- Closes the front of a hollow push rod and lets one screw fasten it to a slide's front plate.
- Datum: the plate's seat for this part; distances run toward the rod.
- Rod: end face at 4 mm, 17 mm outside, tapped M14 x 1, 12 mm deep.
- Plate: the seat lies in a recess 1.5 mm deep, 17.8 x 14.2 mm. An M5 screw comes through a 6 mm hole and reaches 8.7 mm past the seat.
- The rod must be free to shift 0.5 mm each way before that screw is tight, and must not turn far if it loosens.
- A cover with a 17.15 mm bush is slid on over this part.
- 150 N either way, 0.27 N m.
- 3,000 a year, indoors.

It is a small threaded part, turned from free-cutting steel and zinc plated. Steel gives the M5 screw a strong thread in little length.

The head is 4 mm thick and 16.6 mm across, so the bush passes over it. Both its faces must be square, as they set the rod to the plate.

Two flats, 13 mm apart and 3 mm long, do two jobs. A spanner holds them while the plug is screwed in, and in the plate's recess they stop the rod after a few degrees if the screw loosens. Against 14.2 mm they leave 0.6 mm each side, enough for the rod to find its own centre.

Behind the head a 2 mm relief lets it seat fully on the rod. The M14 x 1 thread follows, 8 mm long. It is bonded into the rod: the flats hold only the plug, and a rod left free on this thread could unscrew from it under the 0.27 N m. The M5 hole is tapped 10 mm deep and stays blind, so no dust enters the rod through it.

The model, in CadQuery:

```python
"""Rod plug. Origin: the face that bears on the front plate; Z runs toward the rod."""

import math
import cadquery as cq

PITCH = {3: 0.5, 4: 0.7, 5: 0.8, 6: 1}  # ISO metric coarse
FINE_PITCH = 1
DRILL_POINT = 140
LEAD_IN = 0.3
THREAD_CHAMFER = 0.7
ROD_M = 5
PLUG_D, PLUG_HEAD_L, PLUG_M, PLUG_THREAD_L = 16.6, 4, 14, 10
PLUG_AF, PLUG_FLAT_L, PLUG_DEPTH = 13, 3, 10


def drill_depth(m, depth):
    """Depth of the core hole under a blind thread."""
    return depth + 1.5 * PITCH[m] + 0.1


def point_length(d):
    return d / 2 / math.tan(math.radians(DRILL_POINT / 2))


def tapped(m, depth):
    """A blind tapped hole with its core hole, from z = 0 upward."""
    r, core_d, core_depth = m / 2, m - PITCH[m], drill_depth(m, depth)
    return (
        cq.Workplane("XZ")
        .polyline([
            (0, 0), (r + LEAD_IN, 0), (r, LEAD_IN), (r, depth), (core_d / 2, depth),
            (core_d / 2, core_depth), (0, core_depth + point_length(core_d))])
        .close()
        .revolve(360, (0, 0), (0, 1))
    )


PLUG_L = PLUG_HEAD_L + PLUG_THREAD_L
PLUG_RELIEF_D, PLUG_RELIEF_L = PLUG_M - 1.5 * FINE_PITCH, 2 * FINE_PITCH

r, thread, relief = PLUG_D / 2, PLUG_M / 2, PLUG_RELIEF_D / 2
plug = (
    cq.Workplane("XZ")
    .polyline([
        (0, 0), (r - LEAD_IN, 0), (r, LEAD_IN), (r, PLUG_HEAD_L), (relief, PLUG_HEAD_L), (relief, PLUG_HEAD_L + PLUG_RELIEF_L),
        (thread, PLUG_HEAD_L + PLUG_RELIEF_L), (thread, PLUG_L - THREAD_CHAMFER), (thread - THREAD_CHAMFER, PLUG_L), (0, PLUG_L)])
    .close()
    .revolve(360, (0, 0), (0, 1))
    .cut(tapped(ROD_M, PLUG_DEPTH))
)
flats = (
    cq.Workplane("XY")
    .pushPoints([(0, s * (PLUG_AF + PLUG_D) / 2) for s in (1, -1)])
    .rect(PLUG_D, PLUG_D)
    .extrude(PLUG_FLAT_L)
)

result = plug.cut(flats)
```
